- Closes the battery bay at the back of a camera handle; part of the grip.
- Datum: handle axis, z up from its foot, y rearward.
- Outside: two half rounds R16.5, centres 8 apart.
- Opening: z 18–108, behind y 2.7, corners R6. Rebates in its side walls: 29.3 across, z 24.5–101.5, 1.5 deep.
- Above it: a bridge whose inner face lies at y 17.5 over the middle 4 mm and curves forward at R9.5 on either side.
- Below it: a sprung catch 10 wide, holding face y 18.8, top z 17.8. It yields 2 mm downward when pushed or released.
- Cell: Ø18.4 in an Ø18.7 trough, axis y 6.3.
- Glued on: a rubber pad outside, 0.15 proud at its edge, and a foam strip inside that pushes the cover open.
- Comes off without tools, snaps shut, doesn't rattle under a gripping hand.
- 3,000 a year.

PC-ABS, moulded without slides: the cavity forms the outside, the core the inside.

The top holds by a hook 13 mm wide that reaches 1.5 mm under the bridge. At the bottom an 8 mm wide tab ends at z = 16.3, so the catch laps it by 1.5 mm. Two 30° ramps under the tab push the catch aside on closing. To come off, the cover tilts on its hook, so its ends are bevelled by 2° and have 0.2 mm of gap.

Lips 1 mm thick lie in the rebates with 0.15 mm a side and stop the cover from shifting sideways. Their tips are tapered to lead in.

The wall is 2.2 mm at the rim. Inside the rim a recess 0.8 mm deep takes the pad and leaves 1.4 mm. Two saddle ribs, at z = 52 and 88, are bored to 18.7 mm and keep the cell in its trough.

The model, in FreeCAD:

```python
"""Battery cover."""

import FreeCAD as App
import Part
from FreeCAD import Vector
from math import radians, sqrt, tan

RADIUS, FLAT = 16.5, 8
CAP_H, FLANGE_T, BODY_L = 9.5, 3, 134
BODY_Z0 = CAP_H + FLANGE_T
BODY_Z1 = BODY_Z0 + BODY_L
TOP_Z = BODY_Z1 + FLANGE_T
SEAM_Y = 10.5  # from the axis to the front face of the web, the handle's wall in front of the cell
WALL, GAP, DRAFT = 1.5, 0.2, 0.6  # of mouldings
ROOM_X = 11.5
ROOM_Y = 17.5
ROOM_R = 9.5
WEB_T = 3
WEB_Y = WEB_T - SEAM_Y
POCKET_R = 2.5
BAY_Y, BAY_Z0, BAY_Z1, BAY_R = 2.7, 18, 108, 6
REBATE_W, REBATE_L, REBATE_DEPTH = 29.3, 77, 1.5  # in the bay's walls, for the cover's lips
CELL_Y = 6.3
CRADLE_BORE = 18.7
COVER_GAP, COVER_T, COVER_RIM, COVER_EDGE, COVER_RECESS = 0.2, 2.2, 1.5, 0.4, 0.8
COVER_BEVEL = 2
COVER_RIBS, HOOK_W, HOOK_LAP, LIP_T, LIP_PLAY, LIP_LEAD = [52, 88], 13, 1.5, 1, 0.15, 8
TAB_W, TAB_T, TAB_Y, TAB_Z, TAB_REACH, RAMP, LAND = 8, 1.2, 18.7, 16.3, 4.2, 30, 0.4
LEAN = tan(radians(DRAFT))
BAY_Z = (BAY_Z0 + BAY_Z1) / 2
SLOPE = tan(radians(RAMP))


def rectangle(width, length, y, z, radius=0):
    """A wire in the plane at y, centred on the height z, with rounded corners if there is a radius."""
    a, b = width / 2, length / 2

    def at(u, v):
        return Vector(u, y, z + v)

    if not radius:
        return Part.makePolygon([at(a, -b), at(a, b), at(-a, b), at(-a, -b), at(a, -b)])
    c, d = a - radius, b - radius
    m = radius * sqrt(0.5)
    return Part.Wire([
        Part.makeLine(at(a, -d), at(a, d)),
        Part.Arc(at(a, d), at(c + m, d + m), at(c, b)).toShape(),
        Part.makeLine(at(c, b), at(-c, b)),
        Part.Arc(at(-c, b), at(-c - m, d + m), at(-a, d)).toShape(),
        Part.makeLine(at(-a, d), at(-a, -d)),
        Part.Arc(at(-a, -d), at(-c - m, -d - m), at(-c, -b)).toShape(),
        Part.makeLine(at(-c, -b), at(c, -b)),
        Part.Arc(at(c, -b), at(c + m, -d - m), at(a, -d)).toShape(),
    ])


def drafted(width, length, y, z, depth, draft, radius=0):
    """A block that narrows by the draft from y on, to the rear, or to the front if depth is negative."""
    less = abs(depth) * tan(radians(draft))
    start = rectangle(width, length, y, z, radius)
    end = rectangle(
        width - 2 * less, length - 2 * less, y + depth, z, radius - less if radius else 0
    )
    return Part.makeLoft([start, end], True, True)


def column(radius, z0=0, z1=TOP_Z + CAP_H):
    """The handle's section at that radius, from z0 to z1."""
    y = FLAT / 2
    section = Part.Wire([
        Part.makeLine(Vector(radius, -y, z0), Vector(radius, y, z0)),
        Part.Arc(
            Vector(radius, y, z0), Vector(0, y + radius, z0), Vector(-radius, y, z0)
        ).toShape(),
        Part.makeLine(Vector(-radius, y, z0), Vector(-radius, -y, z0)),
        Part.Arc(
            Vector(-radius, -y, z0), Vector(0, -y - radius, z0), Vector(radius, -y, z0)
        ).toShape(),
    ])
    return Part.Face(section).extrude(Vector(0, 0, z1 - z0))


def across(points, reach):
    """The polygon of those (y, z) points, run from -reach to reach in x."""
    corners = [Vector(-reach, y, z) for y, z in points]
    return Part.Face(Part.makePolygon(corners + corners[:1])).extrude(Vector(2 * reach, 0, 0))


def room(play, z0, z1):
    x, y0, y1 = ROOM_X - play, WEB_Y + play, ROOM_Y - play
    block = Part.makeBox(2 * x, y1 - y0, z1 - z0, Vector(-x, y0, z0))
    corners = [
        e for e in block.Edges
        if abs(e.CenterOfMass.x) > 0.01 and abs(e.CenterOfMass.y - y1) < 0.01
    ]
    return block.makeFillet(ROOM_R - play, corners)


def rebate(play, depth, draft):
    return drafted(
        REBATE_W - 2 * play, REBATE_L - 2 * play, BAY_Y, BAY_Z, depth, draft, POCKET_R - play
    )


def cover_outline(inset=0, lean=tan(radians(COVER_BEVEL))):
    """The cover's outline as seen from the side, run through the handle: rounded at y0, and shorter by lean toward y1."""
    y0, y1 = BAY_Y + inset, 30
    z0, z1 = BAY_Z0 + COVER_GAP + inset, BAY_Z1 - COVER_GAP - inset
    less = lean * (y1 - y0)
    block = across([(y0, z0), (y1, z0 + less), (y1, z1 - less), (y0, z1)], 2 * RADIUS)
    corners = [
        e for e in block.Edges
        if abs(e.CenterOfMass.x) < 0.01 and abs(e.CenterOfMass.y - y0) < 0.01
    ]
    return block.makeFillet(BAY_R - inset, corners)


# they lie in the body's rebates
lips = (
    rebate(LIP_PLAY, -(REBATE_DEPTH - GAP), LIP_LEAD)
    .fuse(rebate(LIP_PLAY, 8, -DRAFT))
    .cut(drafted(REBATE_W - 2 * (LIP_PLAY + LIP_T), BODY_L, 0, BAY_Z, RADIUS, DRAFT))
    .common(column(RADIUS - WALL))
)

# the sprung catch holds its plate, and rides down its two ramps as the cover shuts
ramp_y = TAB_Y - LAND
ramps = across(
    [
        (ramp_y, TAB_Z),
        (ramp_y - TAB_REACH, TAB_Z + SLOPE * TAB_REACH),
        (ramp_y - TAB_REACH, TAB_Z),
    ],
    TAB_W,
)
tab = (
    drafted(TAB_W, 5, TAB_Y, TAB_Z + 5 / 2, -TAB_REACH, DRAFT)
    .cut(drafted(TAB_W - 2 * TAB_T, 12, TAB_Y - TAB_REACH, TAB_Z, TAB_REACH - TAB_T, DRAFT))
    .cut(ramps)
)

# saddles over the cell, drawn at their wide end
ribs = [
    drafted(12 + 2 * 10 * LEAN, 1 + 2 * 10 * LEAN, CELL_Y + 6 + 10, z, -10, DRAFT)
    for z in COVER_RIBS
]
saddles = (
    ribs[0].fuse(ribs[1])
    .cut(Part.makeCylinder(CRADLE_BORE / 2, TOP_Z, Vector(0, CELL_Y, 0)))
    .common(column(RADIUS - 1.5))
)

# the hook that goes under the body's bridge
hook = (
    column(RADIUS - 1.5, BAY_Z1 - 2.5, BAY_Z1 - 2.5 + 1.7)
    .fuse(room(GAP, BAY_Z1 - 1.5, BAY_Z1 + HOOK_LAP))
    .cut(room(GAP + WALL, 0, TOP_Z))
    .common(Part.makeBox(HOOK_W, 10, TOP_Z, Vector(-HOOK_W / 2, ROOM_Y - 10 / 2, 0)))
)

shell = column(RADIUS).common(cover_outline())
# the rim of the outer face, without the lines where its flats meet its round
rim = [
    e for e in shell.Edges
    if not isinstance(e.Curve, Part.Line)
    or (abs(e.CenterOfMass.x) > 0.01 and abs(e.CenterOfMass.y - FLAT / 2) > 0.01)
]
cover = (
    shell.makeFillet(COVER_EDGE, rim)
    .cut(column(RADIUS - COVER_T))
    .cut(cover_outline(COVER_RIM, -LEAN).cut(column(RADIUS - COVER_RECESS)))
    .fuse(saddles)
    .fuse(hook)
    .fuse(lips)
    .fuse(tab)
    .removeSplitter()
)

result = cover
Part.show(result)
```
